Under the nose of a robot arm a spline nut sticks out, and a cap must cover it and serve as the upper end stop of the sliding 16 mm shaft. From the nose's lower face, 70.6 mm across with a 52 mm bore, the nut's 31 mm tail reaches 18 mm down, while its bearing ends 1.5 mm up inside the bore. Three M4 threads lie on a 60 mm circle. A 36 mm collar on the shaft has to land 20.5 mm below the nose's face, with 360 N from the drive. The cap is in sight above the work; 1,200 are made a year.

A round cup that must centre on a bore is turned, here from 6061 bar in two chuckings, then tumbled and painted. The spigot and the flange's upper face are masked: even 0.03 mm of paint would make the spigot 0.06 mm larger across, and it would no longer enter the bore.

A spigot 1.2 mm high, 0.04 mm under the 52 mm bore, centres it and stays 0.3 mm clear of the bearing. The flange is 69 mm across, just inside the nose's edge, and 4.5 mm thick. Three notches 2.5 mm deep, open to the outside, let in the M4 heads and leave 2 mm under them.

The 42 mm hub has a 36 mm bore, 2.5 mm clear of the nut's tail all round. Its end is a 1.5 mm lip with a 20 mm mouth for the shaft, 1 mm below the tail. The collar lands on that lip near its root: 360 / (π x 36 x 1.5) = 2 MPa in shear. A landing at speed is harder and has to be tested.

The part in CadQuery (millimetres):

```python
"""Nut cap."""

import cadquery as cq

CLEAR = {3: 3.4, 4: 4.5, 5: 5.5, 6: 6.6, 8: 9}
LEAD_IN = 0.5
FIT = 0.04  # off every spigot
NOSE_LOW = 181
NUT_CAP_D, NUT_CAP_T, NUT_CAP_HUB, NUT_CAP_LOW, NOTCH_W, NOTCH_L, NOTCH_H = 69, 4.5, 42, 160.5, 8.5, 6, 2.5
NUT_CAP_BORE, NUT_CAP_MOUTH, NUT_CAP_LIP, NUT_CAP_SPIGOT = 36, 20, 1.5, 1.2
NUT_RING = 52
NUT_CIRCLE = 60


def nut_cap_profile():
    r, hub, pilot, c = NUT_CAP_D / 2, NUT_CAP_HUB / 2, (NUT_RING - FIT) / 2, LEAD_IN
    low = NUT_CAP_LOW - NOSE_LOW
    return [(NUT_CAP_MOUTH / 2, low), (hub - c, low), (hub, low + c), (hub, -NUT_CAP_T), (r - c, -NUT_CAP_T), (r, c - NUT_CAP_T), (r, 0),
            (pilot, 0), (pilot, NUT_CAP_SPIGOT - c), (pilot - c, NUT_CAP_SPIGOT), (NUT_CAP_BORE / 2, NUT_CAP_SPIGOT),
            (NUT_CAP_BORE / 2, low + NUT_CAP_LIP), (NUT_CAP_MOUTH / 2, low + NUT_CAP_LIP)]


cap = cq.Workplane("XZ").polyline(nut_cap_profile()).close().revolve(360, (0, 0, 0), (0, 1, 0))

notches = (
    cq.Workplane("XY")
    .workplane(offset=-NUT_CAP_T)
    .polarArray((NUT_CIRCLE + NOTCH_L) / 2, 60, 360, 3)
    .slot2D(NOTCH_L + NOTCH_W, NOTCH_W)
    .extrude(NOTCH_H)
)
screws = (
    cq.Workplane("XY")
    .polarArray(NUT_CIRCLE / 2, 60, 360, 3)
    .circle(CLEAR[4] / 2)
    .extrude(-NUT_CAP_T)
)

result = cap.cut(notches).cut(screws)
```
